- Rear grip of a bench plane, for an adult's bare hand; low cost matters.
- Datum: top of an iron boss, at the centre of its 12 mm spigot, which is up to 9 mm high. The boss is 25 mm wide and runs from 18 mm behind to 53 mm ahead. A 5 mm pip, 3 mm high, stands 39 mm ahead.
- A 5.6 mm steel rod leans forward 27° from the spigot, passing 1 mm ahead of the datum at 5 mm up. Its nut, 11 mm across and 16 mm long, ends 42 mm ahead and 85.5 mm up.
- An adjusting wheel, 32 mm across, comes to 71 mm ahead, 31 mm up; fingers must fit behind it.
- Behind the wheel, the blade's gear lies above a 45° plane, rising rearwards, that meets foot level 135 mm ahead; a finger tab hangs from it to 102 mm up.
- Push: 200 N forward, 54 mm up.
- 20,000 a year.

Beech is cheap, tough and pleasant to hold. The shape is routed from a planed board, rounded over from both sides and varnished. The grain runs along the foot, so it crosses the grip at a slant; the rod clamps the grip along its length to guard that short grain.

The push makes 200 x 54 = 10.8 N m and tips the handle about its toe. The foot therefore reaches 51 mm ahead of the datum, which puts the toe 47 mm from the rod's line and holds the pull to 230 N.

A 12.3 mm socket and a 5.3 mm hole fit spigot and pip with 0.3 mm of play, and stop the handle turning. The rod has a 6.5 mm bore, and the nut an 11.3 mm counterbore that sinks it to the surface.

The grip is 24.5 mm thick, with 12 mm rounds that leave almost no flat. A horn at the top keeps the hand from riding up. Its top is cut after the rounds and would meet the sides in a sharp edge, close to thumb and forefinger. That edge therefore has a 2 mm round, all the way about the top, which also blunts the horn's tip.

CAD program (FreeCAD, mm):

```python
"""Handle. x runs across, +y ahead and z up; the datum, on the boss at the spigot's centre, is at (0, -161, 11)."""

import FreeCAD as App
import Part
from FreeCAD import Vector
from math import cos, radians, sin, tan

TAIL = -179
SPIGOT_D = 12
HANDLE_SPIGOT = 16
BOSS_Z = 11
PIP_Y, PIP_D, PIP_H = -122, 5, 3
HANDLE_T, HANDLE_ROUND, LEAN = 24.5, 12, 27
HANDLE_NUT = (-119, 96.5)
GRIP = [(-94, 101), (-116, 68, 80), (-152, 22, 11), (-94, 20.5)]
PALM = [(TAIL, 0), (TAIL + 1, 44, 70), (-137, 85, 17), (-180, 120)]
HORN = [(-95, 76), HANDLE_NUT, (-170, 107)]
TOP_ROUND, HANDLE_TOE = 2, -109.5
NUT_D = 11
NUT_L = 16
ROD_BORE = 6.5
WOOD_FIT = 0.3
NUT_BORE = NUT_D + WOOD_FIT
HANDLE_SOCKET, PIP_HOLE = (SPIGOT_D + WOOD_FIT, 10), (PIP_D + WOOD_FIT, PIP_H + 1)
LEANING = Vector(0, sin(radians(LEAN)), cos(radians(LEAN)))
HANDLE_ROD_RUN = (HANDLE_NUT[1] - HANDLE_SPIGOT) / cos(radians(LEAN))
SOCKET_Y = round(HANDLE_NUT[0] - HANDLE_ROD_RUN * sin(radians(LEAN))) - 1


def rounded(corners):
    """A face through corners, rounded where they have a radius."""
    points = [Vector(0, c[0], c[1]) for c in corners]
    edges = []
    last = points[-1]  # the last corner is sharp
    for i, corner in enumerate(corners):
        point = points[i]
        if len(corner) == 3:
            radius = corner[2]
            back = (points[i - 1] - point).normalize()
            ahead = (points[i + 1] - point).normalize()
            inward = (back + ahead).normalize()
            half = back.getAngle(ahead) / 2
            start = point + back * (radius / tan(half))
            middle = point + inward * (radius / sin(half) - radius)
            end = point + ahead * (radius / tan(half))
            edges.append(Part.makeLine(last, start))
            edges.append(Part.Arc(start, middle, end).toShape())
            last = end
        else:
            edges.append(Part.makeLine(last, point))
            last = point
    return Part.Face(Part.Wire(edges))


def across(face, width):
    """A side view (y, z), extruded evenly to both sides."""
    return face.translated(Vector(-width / 2, 0, 0)).extrude(Vector(width, 0, 0))


def drilled(d, depth, y):
    """A blind hole that rises from the boss face at y, with the drill's point."""
    profile = Part.makePolygon([
        Vector(0, y, BOSS_Z),
        Vector(d / 2, y, BOSS_Z),
        Vector(d / 2, y, BOSS_Z + depth),
        Vector(0, y, BOSS_Z + depth + 0.3 * d),
        Vector(0, y, BOSS_Z),
    ])
    return Part.Face(profile).revolve(Vector(0, y, BOSS_Z), Vector(0, 0, 1), 360)


handle = across(
    rounded([*GRIP, (GRIP[-1][0], 0), *PALM, (GRIP[0][0], PALM[-1][1])]), HANDLE_T
)
side_edges = [
    e
    for e in handle.Edges
    if abs(e.CenterOfMass.x) > 1
    and 1 < e.CenterOfMass.z < PALM[-1][1] - 1
    and e.CenterOfMass.y < GRIP[0][0] - 1
]
handle = handle.makeFillet(HANDLE_ROUND, side_edges)

# Foot and top
horn = [Vector(0, y, z) for y, z in HORN]
rest = Part.makePolygon([
    horn[2],
    Vector(0, TAIL - 5, 80),
    Vector(0, TAIL - 5, BOSS_Z),
    Vector(0, HORN[0][0], BOSS_Z),
    horn[0],
])
outline = Part.Face(Part.Wire([Part.Arc(*horn).toShape(), *rest.Edges]))
handle = handle.common(across(outline, 2 * HANDLE_T))

# The top's edge is rounded for the hand, all the way about; this also blunts the horn's tip
nut = Vector(0, *HANDLE_NUT)
top = min(handle.Faces, key=lambda f: f.CenterOfMass.distanceToPoint(nut))
handle = handle.makeFillet(TOP_ROUND, top.Edges)

# The toe is round in plan
kept = Part.makeBox(HANDLE_T, 50, 35, Vector(-HANDLE_T / 2, HANDLE_TOE - 50, 0))
kept = kept.makeFillet(HANDLE_ROUND, [e for e in kept.Edges if e.BoundBox.ZLength > 1])
waste = Part.makeBox(
    HANDLE_T + 2,
    2 * HANDLE_ROUND + 20,
    35,
    Vector(-HANDLE_T / 2 - 1, HANDLE_TOE - HANDLE_ROUND - 10, 0),
).cut(kept)
handle = handle.cut(waste)

rod_hole = Part.makeCylinder(ROD_BORE / 2, 150, nut + LEANING * 5, LEANING * -1)
nut_hole = Part.makeCylinder(NUT_BORE / 2, NUT_L + 5, nut + LEANING * 5, LEANING * -1)
handle = handle.cut(rod_hole.fuse(nut_hole))
handle = handle.cut(drilled(*HANDLE_SOCKET, SOCKET_Y))
handle = handle.cut(drilled(*PIP_HOLE, PIP_Y))

result = handle.removeSplitter()
Part.show(result)
```
